Students will one day add arms to this desktop robot. Until then, each shoulder servo turns a bare bracket that an arm can be screwed to.

- Drive: an SG90's cross horn. Hub 7 mm across and 3.8 mm high; arms 30 mm overall by 4.6 mm wide and 17 mm overall by 4 mm wide, 1.4 mm thick, flush with the hub's outer end.
- The hub starts 0.3 mm above the servo's dome. The bracket must stay clear of the dome.
- The horn's centre screw must be reachable from outside.
- Torque up to 0.15 N m, 90° each way. There is no second bearing.
- An arm should fit at either end, located and held by M2 × 5 screws.
- Two a year, one for each side.

The horn's four arms can carry the torque by shape, so I sink the whole cross into the bracket and glue it there. The pocket is 0.15 mm larger all round and open to the outside, which also leaves the centre screw in reach. The hub passes through a 7.3 mm hole.

A plain bar 13 mm wide would not enclose the short arms, which span 17 mm. A 23 mm disc in the middle does, with 2.8 mm of wall beyond their ends. The bar is 34.4 mm long, so the long arms are enclosed too.

At 5 mm thick there is room for screws in the ends. Each end has a seat 0.5 mm deep to locate an arm and two 1.6 mm pilots. They are 8.3 mm apart, which leaves 0.9 mm between each pilot and the horn's slot.

It prints flat in PLA with the pocket up, without support.

The part in CadQuery (millimetres):

```python
"""Shoulder bracket. z = 0 is its inner face, 0.4 mm above the servo's dome, and +z points outward.
HORN_Z and SHOULDER_BRACKET_Z are heights over the servo's back, where the dome ends at 26."""

import cadquery as cq

HORN_Z, HORN_H, HORN_ARM_T, HORN_HUB_D = 26.3, 3.8, 1.4, 7
HORN_TIP_W = 4.6
CROSS_LONG, CROSS_SHORT, CROSS_W = 30, 17, 4
PILOT = 1.6
PILOT_DEPTH = 4.2
FIT = 0.3
HOLE_PITCH = 7.5
LINK_W = 12
BAR_T = 5
SHOULDER_D, SHOULDER_L, SHOULDER_BRACKET_Z = 23, 34.4, 26.4
ARM_SEAT = (11, 3, 0.5)                         # the shallow seat for an arm in each end of a shoulder bracket


floor = HORN_Z + HORN_H - HORN_ARM_T - SHOULDER_BRACKET_Z
cross = (
    cq.Workplane("XY", origin=(0, 0, floor))
    .slot2D(CROSS_LONG + FIT, HORN_TIP_W + FIT)
    .extrude(BAR_T)
    .union(
        cq.Workplane("XY", origin=(0, 0, floor))
        .slot2D(CROSS_SHORT + FIT, CROSS_W + FIT, 90)
        .extrude(BAR_T)
    )
)
hub = cq.Workplane("XY").circle((HORN_HUB_D + FIT) / 2).extrude(BAR_T)

bracket = (
    cq.Workplane("XY")
    .circle(SHOULDER_D / 2)
    .extrude(BAR_T)
    .union(cq.Workplane("XY").rect(SHOULDER_L, LINK_W + 1).extrude(BAR_T))
    .edges("|Z")
    .fillet(0.8)
    .cut(cross)
    .cut(hub)
)

for end in (1, -1):         # seat and pilots for an arm
    end_face = cq.Plane(origin=(end * SHOULDER_L / 2, 0, BAR_T / 2), xDir=(0, 1, 0), normal=(end, 0, 0))
    bracket = (
        bracket.copyWorkplane(cq.Workplane(end_face))
        .rect(ARM_SEAT[0], ARM_SEAT[1])
        .cutBlind(-ARM_SEAT[2])
        .pushPoints([(side * (HOLE_PITCH / 2 + 0.4), 0) for side in (1, -1)])
        .circle(PILOT / 2)
        .cutBlind(-PILOT_DEPTH)
    )

result = bracket
```
